Small gas-charged cylinders pull a floating wrench back to its place. Three of them need an anchor on the frame, 120 a year in all.

The cylinder's ball eye has a steel sleeve 61 mm long and 32 mm across its flat ends, held by an M16 × 80 bolt along its upright axis. That axis is 50 mm in front of a steel wall. Two of the anchors also lie on a floor, and the sleeve's end is 25 mm above it. The third has only the wall to hold on to and is used the other way up. The cylinder pulls or pushes with 8 kN, level, within about 25° of square to the wall, and swings as the wrench moves. Mud collects here.

The third position decides the shape, because there the lug stands out from the wall alone. The force acts at mid sleeve, 30.5 mm off the lug's face and 43 mm from its middle plane: 8 kN × 43 mm = 344 N·m. A root 80 mm wide and 25 mm thick has a modulus of 8,300 mm³, so it sees about 41 MPa. The sideways part of the pull adds little.

The 25 mm thickness also sets the sleeve at the right height over the floor, so one part does for all three. It is laser cut from S355 and welded.

From the root the sides run tangent to a 30 mm radius round the bolt, which gives the 32 mm sleeve a full seat. The hole is threaded M16. An 80 mm bolt through the 61 mm sleeve leaves 19 mm in the thread, so no nut is needed where the floor would cover it.

The part in FreeCAD (millimetres):

```python
"""Centring lug."""

import math
import FreeCAD as App
import Part
from FreeCAD import Vector

PLATE = 25
BULKHEAD_X = -825
PIPE_X = -1720
CENTRING = [((256, -330), 4), ((298, -246), 22)]
CENTRING_L = 590


def polar(r, angle, about=(0, 0)):
    return about[0] + r * math.cos(math.radians(angle)), about[1] + r * math.sin(math.radians(angle))


def bearing(a, b):
    return math.degrees(math.atan2(b[1] - a[1], b[0] - a[0]))


def plus(a, b):
    return a[0] + b[0], a[1] + b[1]


CENTRING_ANCHORS = [plus((PIPE_X, 0), polar(CENTRING_L, angle, point)) for point, angle in CENTRING]

root = BULKHEAD_X - CENTRING_ANCHORS[1][0]

# The flanks run from the root's corners tangent to the round end
out = bearing((0, 0), (root, -40)) - 90 + math.degrees(math.asin(30 / math.hypot(root, 40)))
lower = Vector(*polar(30, out))
upper = Vector(lower.x, -lower.y, 0)
corner_1 = Vector(root, -40, 0)
corner_2 = Vector(root, 40, 0)

outline = Part.Wire([
    Part.Arc(upper, Vector(-30, 0, 0), lower).toShape(),
    Part.LineSegment(lower, corner_1).toShape(),
    Part.LineSegment(corner_1, corner_2).toShape(),
    Part.LineSegment(corner_2, upper).toShape(),
])
lug = Part.Face(outline).extrude(Vector(0, 0, PLATE))
lug = lug.cut(Part.makeCylinder(16 / 2, PLATE + 2, Vector(0, 0, -1)))

result = lug
Part.show(result)
```
